- Upper skin of a folding toy quadcopter of about 107 g. It covers the electronics and holds the front arms from above.
- Datum: x from the centre plane, y toward the tail, z up from the seam with the lower body. Sizes in mm.
- Front arm pivots: (±25.5, -26.7). The arm roots fill z -1.2 to 6.8, with 4.65 bores. The lower half pivots end at z 0.8. A 1.4 x 6 screw comes up through each.
- Bumps on the arm roots reach 6.65 from the pivot at z -1.2 to 0.8. They must click past something 5.8 away and hold the open arm against 30 N mm.
- Arms open by 120° and need a stop.
- Screws from below: (±15.5, -41.5) at z 0.5, and (0, 55.6) at z -3.1.
- Button: 9 across, flange 11.2, at (0, 10). The flange rests at z 11.4.
- Press a 6 x 6 foam, top at z 3.3, onto a sensor at (9, 8.3).
- Nose grille opening: 46 wide, 7.9 high.
- Must survive a 1 m drop. 500,000 a year.

The shell must be light, tough and full of small functions, so it is one ABS injection moulding with a 1.0 mm wall. A crowned roof with a crease on each side falls to the shoulders.

The arm detents are part of it. Each is a hanging leaf, 1.5 to 1.8 mm thick, that narrows from 12 mm at the root to 1.5 mm at its round tip. The taper spreads the strain when a bump pushes the tip aside by about 0.9 mm. A rib steadies each root.

Half pivots hang from 5.7 mm posts and take the hinge screws. A rib beside each post stops the open arm, and two ties carry that push back to the post.

A ring under the roof stops the button's flange, and a cross of ribs presses the foam. The arm windows and the grille's notch run out to the seam with 3° of draft, so steel shuts on steel there and the tool needs no slide.

The part in build123d (millimetres):

```python
"""Top shell. Here z counts from the ground: the seam, z = 0 in the brief, lies at z = 36."""

import collections
import functools
import math
from build123d import *

WALL = 1.0
DRAFT = 1.0
PIN_DRAFT = 0.6
SHUT_OFF = 3.0  # draft where steel shuts on steel
LEAD_IN = 0.3
CORNER_R = WALL / 2  # inside corners of the mouldings
CUT = Mode.SUBTRACT
Screw = collections.namedtuple("Screw", "d length head_d head_h pilot clear well")
SHORT = Screw(d=1.4, length=4, head_d=2.7, head_h=1.15, pilot=1.15, clear=1.7, well=3)
LONG = SHORT._replace(length=6)
BOSS_D = 3.2
WELL_DEPTH = 1.4
DECK_Z = 30.5
SEAM_Z = 36
BRIM_Z = 43.9
SHELL_PLAN = [(0, -59.2, 60), (13.5, -57.8, 4), (24, -46.6, 2.5), (30, -28.5, 8), (30, -19, 2.5), (19.8, -8.5, 2),
              (19.8, 24, 3), (24.9, 33.5, 3), (24.9, 43.9, 3), (15.4, 62.3, 3), (0, 63, 60)]
ROOF = [(-60, 13, 46.6, 46.2, 43.5), (-43, 12.7, 48.5, 48, 44.4), (-26, 12.3, 49.5, 48.9, 44.8), (-9, 11.8, 49.9, 49.3, 44.6),
        (9, 11.2, 49.6, 49, 43.9), (27, 10.6, 48.6, 48, 42.5), (46, 10, 46.3, 45.7, 38), (65, 9.5, 40.7, 40.1, 33.3)]
ROOF_HALF, ROOF_EDGE_R = 33, 0.7
BOSS_ROOT_Z, ABOVE_ROOF = 48.5, 51.5  # where bosses and ribs start before the roof trims them
GRILLE_HALF = 23
BUTTON_Y = 10
BUTTON_D = 9
BUTTON_SEAT_Z = 47.8
BUTTON_PLAY = 0.7
Station = collections.namedtuple("Station", "x y z length offset step heading swing leads webs bump leaf")
FRONT = Station(x=25.5, y=-26.7, z=31.1, length=80.7, offset=2.5, step=15, heading=87.5, swing=-120, leads=78, webs=(-20, -65, 175, 235), bump=(5.3, 12.5),
                leaf=((0, -0.7, 0.8, 1.5), (2, -0.72, 0.83, 1.8), (10, -0.81, 0.88, 12), (13.5, -0.85, 0.92, 12.2)))
ARM_HALF = 5.2
TONGUE_Z0 = 3.7
TONGUE_Z1 = 11.7
PIVOT_D = 4.5
PIVOT_SPLIT = 5.7
POST_D = 5.7
FINGER_ANGLE, FINGER_R, FINGER_NOSE_R, FINGER_RIB_Z = 90, 6.45, 0.65, 45.5  # detent finger
BUMP_D = 2.7
BOARD_Z = 35.5
BOARD_T = 0.8
BAROMETER = (9, 8.3)
FOAM_H = 3
NOSE_SCREW = (15.5, -41.5)
TAIL_SCREW_Y = 55.6


def slope(degrees):
    return math.tan(math.radians(degrees))


def polar(radius, degrees):
    return radius * math.cos(math.radians(degrees)), radius * math.sin(math.radians(degrees))


def pair(x, y):
    return [(x, y), (-x, y)]


def whole(half):
    """A symmetric plan from its left half."""
    return [*half, *((-x, y, r) for x, y, r in reversed(half) if x)]


def oblong(x0, x1, y0, y1, r=0):
    return [(x0, y0, r), (x1, y0, r), (x1, y1, r), (x0, y1, r)]


def outline_edges(corners, z=0, inset=0):
    """Lines and arcs round corners (x, y, radius), moved in by inset."""
    points = [Vector(c[0], c[1], z) for c in corners]
    if sum(a.cross(b).Z for a, b in zip(points, points[1:] + points[:1])) < 0:
        return outline_edges(corners[::-1], z, inset)
    turns = []
    for k, (point, corner) in enumerate(zip(points, corners)):
        come, go = (point - points[k - 1]).normalized(), (points[(k + 1) % len(points)] - point).normalized()
        half = math.atan2(come.cross(go).Z, come.dot(go)) / 2
        inward = Vector(0, 0, 1).cross(come + go).normalized()
        point += inward * (inset / math.cos(half))
        radius = max(corner[2] - math.copysign(1, half) * inset, 0.2) if corner[2:] and corner[2] else 0
        run = radius * abs(math.tan(half))
        turns.append((point - come * run, point + inward * math.copysign(radius / math.cos(half) - radius, half), point + go * run))
    edges = []
    for (start, middle, end), following in zip(turns, turns[1:] + turns[:1]):
        if (end - start).length > 1e-6:
            edges.append(Edge.make_three_point_arc(start, middle, end))
        if (following[0] - end).length > 1e-6:
            edges.append(Edge.make_line(end, following[0]))
    return edges


def outline(corners, z=0, inset=0, plane=Plane.XY):
    return plane.location * Face(Wire(outline_edges(corners, z, inset)))


class Pad(BasePartObject):
    """An outline extruded from z0 to z1, narrowing by its draft on the way."""

    def __init__(self, corners, z0, z1, draft=DRAFT, inset=0, plane=Plane.XY, mode=Mode.ADD):
        face, rise = outline(corners, 0, inset), Vector(0, 0, abs(z1 - z0))
        solid = Solid.extrude_taper(face, rise, draft) if draft else Solid.extrude(face, rise)
        super().__init__((solid if z1 > z0 else solid.mirror(Plane.XY)).moved(plane.offset(z0).location), mode=mode)


class Boss(BasePartObject):
    """A round boss or core pin of diameter d at z0, narrowing by its draft toward z1, where it may have a lead-in chamfer."""

    def __init__(self, d, z0, z1, draft=PIN_DRAFT, plane=Plane.XY, mode=Mode.ADD, lead=0):
        base, height = plane.offset(z0), abs(z1 - z0)
        base = base if z1 > z0 else base.reverse()
        solid = Solid.make_cone(d / 2, d / 2 - height * slope(draft), height, base) if draft else Solid.make_cylinder(d / 2, height, base)
        if lead:
            solid = solid.chamfer(lead, None, solid.edges().sort_by(Axis(base.origin, base.z_dir))[-1:])
        super().__init__(solid, mode=mode)


class Blend(BasePartObject):
    """A straight loft through outlines with the same number of corners, each given as (corners, z) or (corners, z, inset)."""

    def __init__(self, *levels, mode=Mode.ADD):
        rings = [outline_edges(*level) for level in levels]
        faces = [Face(Wire(rings[0])), Face(Wire(rings[-1]))]
        for low, high in (edges for rings_met in zip(rings, rings[1:]) for edges in zip(*rings_met)):
            flat = low.geom_type == GeomType.LINE and (low % 0).cross(high % 0).length < 1e-9
            faces.append(Face(Wire.make_polygon([low @ 0, low @ 1, high @ 1, high @ 0])) if flat else Face.make_surface_from_curves(low, high))
        super().__init__(Solid(Shell(faces)), mode=mode)


def inside_corners(part, *levels):
    """The edges at which two faces meet in a sharp inside corner; with levels, those that lie on one or start from it."""
    normals = collections.defaultdict(list)
    for face in part.faces():
        for edge in face.edges():
            if not levels or any(abs(end.Z - level) < 0.01 for end in edge.vertices() for level in levels):
                normals[edge].append(face.normal_at(edge @ 0.5))
    return ShapeList(edge for edge, sides in normals.items() if sides[0].cross(sides[-1]).dot(edge % 0.5) < -0.5)


def pilot(mouth, bottom, screw=SHORT):
    """The cored hole in which a screw cuts its thread."""
    Boss(screw.pilot, mouth - math.copysign(0.1, bottom - mouth), bottom, mode=CUT)


def hand(station, side):
    """1 for the left front arm, -1 for the right one, its mirror image."""
    return side if station is FRONT else -side


def at_hinge(station, side, along, across, swung=False):
    """A point of the body's plan, given from a hinge along the arm and inboard; swung: with the arm open."""
    point = Vector(along, across * hand(station, 1)).rotate(Axis.Z, station.heading + station.swing * swung)
    return side * (station.x + point.X), station.y + point.Y


def window_plan(station, side):
    """The opening that an arm swings in, from its folded stop to its open one."""
    half = ARM_HALF - TONGUE_Z1 * slope(DRAFT)
    inner, outer = half - station.offset, -half - station.offset
    folded = [(0, inner), (4.5, inner + 4), (8.7, inner + 2), (10.2, inner), (22, inner), (12, -24)]
    return [*(at_hinge(station, side, *corner) for corner in folded), at_hinge(station, side, 22, outer, True), at_hinge(station, side, 1, outer, True)]


def arm_window(station, side, z0, z1, mode=CUT):
    """Cuts that opening from z0 to z1. At the top of the tongue it has the size of its plan."""
    spread = (station.z + TONGUE_Z1 - z0) * slope(SHUT_OFF) if z1 > z0 else (z0 - z1 + 8) * slope(SHUT_OFF)
    Pad(window_plan(station, side), z0, z1, SHUT_OFF, -spread, mode=mode)
    with Locations(at_hinge(station, side, 0, 0)):
        Boss(2 * station.bump[0] + BUMP_D + 0.3 + 2 * abs(z1 - z0) * slope(SHUT_OFF), z0, z1, SHUT_OFF, mode=mode)


def finger_place(station, side):
    """The frame of a detent finger: at its nose's centre, x away from the hinge."""
    nose = Vector(*at_hinge(station, side, *polar(FINGER_R, FINGER_ANGLE)))
    return Plane(nose, nose - Vector(*at_hinge(station, side, 0, 0)), (0, 0, 1)).location


def upper_hinge(station, side, top, d):
    """The upper half of an arm's pivot, hanging from the shell."""
    split, shoulder = station.z + PIVOT_SPLIT, station.z + TONGUE_Z1 + 0.15
    with Locations(at_hinge(station, side, 0, 0)):
        Boss(d, top, shoulder)
        Boss(PIVOT_D, shoulder, split, lead=LEAD_IN)
        pilot(split, split + LONG.length - 0.4)


def detent_finger(station, side):
    """A leaf that narrows to a round tip, so that it is strained evenly when the arm's bumps push it aside."""
    tip = station.z + TONGUE_Z0 + 0.2
    with Locations(finger_place(station, side)):
        Blend(*((oblong(near, far, -width / 2, width / 2, FINGER_NOSE_R), tip + height) for height, near, far, width in station.leaf))


def roof_section(y, half, crown, crease, edge, inset):
    """A flat crown, a soft crease on each side and two falling facets."""
    fall = (crease - edge) / (ROOF_HALF - half)
    side = [(ROOF_HALF, edge), (half + 1.2, crease - 1.2 * fall), (half, crease), (half - 1.2, crease + 0.12), (half / 3, crown)]
    poles = [(x, y, z - inset) for x, z in side] + [(-x, y, z - inset) for x, z in reversed(side)]
    top = Edge.make_bspline(poles, [0, 0, 0, 20, 22, 27, 33, 39, 44, 46, 66, 66, 66], 2)
    return Face(Wire([top, *Wire.make_polygon([poles[-1], (-ROOF_HALF, y, DECK_Z), (ROOF_HALF, y, DECK_Z), poles[0]], close=False).edges()]))


@functools.cache
def roof(inset=0):
    with BuildPart() as crown:
        loft([roof_section(*station, inset) for station in ROOF])
    return crown.part


@functools.cache
def canopy(inset=0):
    """The top shell's skin, or with an inset the room under it."""
    with BuildPart() as skin:
        add(roof(inset))
        Pad(whole(SHELL_PLAN), SEAM_Z - inset, ABOVE_ROOF, 1.5, inset * (1 - slope(1.5)), mode=Mode.INTERSECT)
        if inset in (0, WALL):
            fillet(skin.faces().sort_by(Axis.Z)[-1].edges(), ROOF_EDGE_R)
    return skin.part


def grille_notch(mode=CUT):
    Pad(oblong(-GRILLE_HALF, GRILLE_HALF, -70, -45.2), SEAM_Z - 1, BRIM_Z, SHUT_OFF, -0.55, mode=mode)


def front_windows(mode=CUT):
    for side in (1, -1):
        arm_window(FRONT, side, SEAM_Z - 1, FRONT.z + TONGUE_Z1 + 0.3, mode)


def button_hole(mode=CUT):
    with Locations((0, BUTTON_Y)):
        Boss(BUTTON_D + BUTTON_PLAY, BUTTON_SEAT_Z - 0.1, ABOVE_ROOF, DRAFT, mode=mode)


bosses = [(pair(*NOSE_SCREW), BOSS_ROOT_Z, SEAM_Z + 0.5), ([(0, TAIL_SCREW_Y)], BOSS_ROOT_Z - 2, DECK_Z + WELL_DEPTH + WALL)]
with BuildPart() as uprights:  # detent fingers, screw bosses, and a cross that holds the foam on the barometer
    for side in (1, -1):
        detent_finger(FRONT, side)
    for places, root, end in bosses:
        with Locations(*places):
            Boss(BOSS_D + 0.2, root, end)
    with Locations(BAROMETER), PolarLocations(0, 2, 45, 180):
        Pad(oblong(-3, 3, -0.65, 0.65), ABOVE_ROOF - 1, BOARD_Z + BOARD_T + FOAM_H, PIN_DRAFT)
    add(roof(WALL / 2), mode=Mode.INTERSECT)
with BuildPart() as seats:  # the pivots and the button's seat
    for side in (1, -1):
        upper_hinge(FRONT, side, BOSS_ROOT_Z, POST_D)
        with Locations(finger_place(FRONT, side)):  # a rib steadies the finger's root
            Pad(oblong(-4.5, 8, -0.6, 0.6), ABOVE_ROOF - 1, FINGER_RIB_Z, PIN_DRAFT)
    with Locations((0, BUTTON_Y)):
        Boss(BUTTON_D + 2.8, ABOVE_ROOF - 1, BUTTON_SEAT_Z, DRAFT)
    add(roof(WALL / 2), mode=Mode.INTERSECT)
with BuildPart() as stop_ribs:  # they take the open arms, and two ties run from each to its pivot
    flank = -ARM_HALF - FRONT.offset
    for side in (1, -1):
        Pad([at_hinge(FRONT, side, along, across, True) for along, across, _ in oblong(1.5, 10, flank - 1.6, flank + 0.6)], BOSS_ROOT_Z, SEAM_Z, PIN_DRAFT)
        for start, end in ((0.7, 2.6), (3.3, 5.9)):
            tie = [(start - 0.75, -0.5), (start + 0.75, -0.5), (end + 0.75, flank - 1), (end - 0.75, flank - 1)]
            Pad([at_hinge(FRONT, side, along, across, True) for along, across in tie], BOSS_ROOT_Z, FRONT.z + TONGUE_Z1 + 0.3, PIN_DRAFT)
    add(canopy(WALL / 2), mode=Mode.INTERSECT)
with BuildPart() as shell:
    add(canopy())
    add(canopy(WALL), mode=CUT)
    add(stop_ribs.part)
    fillet(inside_corners(shell.part, SEAM_Z).filter_by_position(Axis.Y, -45, FRONT.y - 8), CORNER_R)
    grille_notch()
    front_windows()
    add(uprights.part)
    fillet(inside_corners(shell.part).filter_by_position(Axis.X, -21, 21), CORNER_R)
    add(seats.part)
    for places, _, end in bosses:
        with Locations(*places):
            pilot(end, end + LONG.length)
    button_hole()

result = shell.part
```
